Carries the rotor of a brushless motor and drives a pulley. z runs rearward from the mounting face.
- Output end: 12 h6, from z = -30, with a flat 25 mm long, run-out included, and 11 mm across.
- Two ball bearings, bore 12, 8 mm wide: from z = 2 and z = 37.8. Their inner rings turn with the shaft and need shoulders that face outward.
- Rotor core: a steel pack, bore 15 mm, z = 14.2 to 30.2, put on from the rear. It must run true, with 0.5 mm of air round the rotor.
- Ring magnet: bore 14 mm, z = 33 to 37, glued on.
- The housing ends at z = 50, and nothing may stand out there.
- Loads: 75 N belt pull at z = -20, 15 N thrust, 0.48 N m, 4,000 rpm.
- 20,000 a year.

The belt puts 130 N on the front bearing, and bending reaches about 12 MPa at the weakest section. Strength is no issue, so I take stainless 303, which turns easily and doesn't rust at the bare output end.

Every step behind the core's seat is smaller than 15 mm, so core, magnet and rear bearing all go on from the rear. A 16.5 mm collar stops the core on one side and the front bearing on the other.

The core's seat is knurled and its crests are ground to 15.06 mm. The knurl grips the pack against turning, and grinding it between the same centres as the journals keeps the rotor true. The journals are 12 k5, with 1 mm reliefs at 11.6 mm so that the wheel clears the shoulders. A step at z = 33 sets the magnet's place. The shaft ends at 48.5 mm, inside the housing.

The model, in FreeCAD:

```python
"""Shaft. The core's seat is knurled, and its crests are then ground true with the journals."""

import math
import FreeCAD as App
import Part
from FreeCAD import Vector

SHEET = 0.5
LAMINATIONS = 32
STACK_L = LAMINATIONS * SHEET
STACK_FRONT = 14.2
STACK_REAR = STACK_FRONT + STACK_L
LEAD_IN = 0.4
BEARING_W = 8
FRONT_BEARING, REAR_BEARING = 2, 37.8
SHAFT_D, SHAFT_OUT, SHAFT_CHAMFER = 11.994, 30, 0.5
FLAT_L = 25
FLAT_ACROSS = 11
FLAT_R = 2
CENTRE_D, CENTRE_SINK, CENTRE_DEEP = 1, 2.12, 2  # DIN 332 A1
JOURNAL_D, JOURNAL_FROM, SHAFT_END = 12.005, 1, 48.5
UNDERCUT_W, UNDERCUT_D = 1, 11.6  # grinding reliefs
COLLAR_D = 16.5
KNURL_D = 15.06
GUIDE_D = 14.9
RING_SEAT_D = 13.96
RING_AT = 33


def turned(*points):
    """The solid that an outline of (radius, z) sweeps about z."""
    outline = [Vector(r, 0, z) for r, z in points]
    face = Part.Face(Part.makePolygon(outline + outline[:1]))
    return face.revolve(Vector(0, 0, 0), Vector(0, 0, 1), 360)


def shaft_outline(stock=0, knurl=KNURL_D / 2):
    """Radius and z along the shaft, from the output tip rearward; stock is left on what is ground."""
    out, journal, undercut, shoulder = SHAFT_D / 2 + stock, JOURNAL_D / 2 + stock, UNDERCUT_D / 2, FRONT_BEARING + BEARING_W
    front = [(SHAFT_D / 2 - SHAFT_CHAMFER, -SHAFT_OUT), (out, SHAFT_CHAMFER + stock - SHAFT_OUT), (out, JOURNAL_FROM), (journal, JOURNAL_FROM + LEAD_IN),
             (journal, shoulder - UNDERCUT_W), (undercut, shoulder - UNDERCUT_W), (undercut, shoulder), (COLLAR_D / 2 - LEAD_IN, shoulder), (COLLAR_D / 2, shoulder + LEAD_IN)]
    rear = [(COLLAR_D / 2, STACK_FRONT), (knurl, STACK_FRONT), (knurl, STACK_REAR), (GUIDE_D / 2, STACK_REAR + LEAD_IN), (GUIDE_D / 2, RING_AT),
            (RING_SEAT_D / 2, RING_AT), (RING_SEAT_D / 2, REAR_BEARING), (undercut, REAR_BEARING), (undercut, REAR_BEARING + UNDERCUT_W),
            (journal, REAR_BEARING + UNDERCUT_W), (journal, SHAFT_END - SHAFT_CHAMFER - stock), (JOURNAL_D / 2 - SHAFT_CHAMFER, SHAFT_END)]
    return front, rear


front, rear = shaft_outline()
sink = (CENTRE_SINK - CENTRE_D) / 2 / math.tan(math.radians(30))
centre = [(CENTRE_SINK / 2, 0), (CENTRE_D / 2, sink), (CENTRE_D / 2, CENTRE_DEEP), (0, CENTRE_DEEP + 0.3)]
shaft = turned(*front, *rear, *((r, SHAFT_END - z) for r, z in centre), *((r, z - SHAFT_OUT) for r, z in reversed(centre)))

drop = SHAFT_D - FLAT_ACROSS
run_out = FLAT_R - math.sqrt(FLAT_R**2 - (FLAT_R - drop) ** 2)
corner = Vector(0, FLAT_ACROSS - SHAFT_D / 2, FLAT_L - SHAFT_OUT + run_out)
flat = Part.makeBox(2 * SHAFT_D, SHAFT_D, 2 * FLAT_L, corner - Vector(SHAFT_D, 0, 2 * FLAT_L))
flat = flat.makeFillet(FLAT_R, [e for e in flat.Edges if e.CenterOfMass.distanceToPoint(corner) < 1e-6])

result = shaft.cut(flat)
Part.show(result)
```
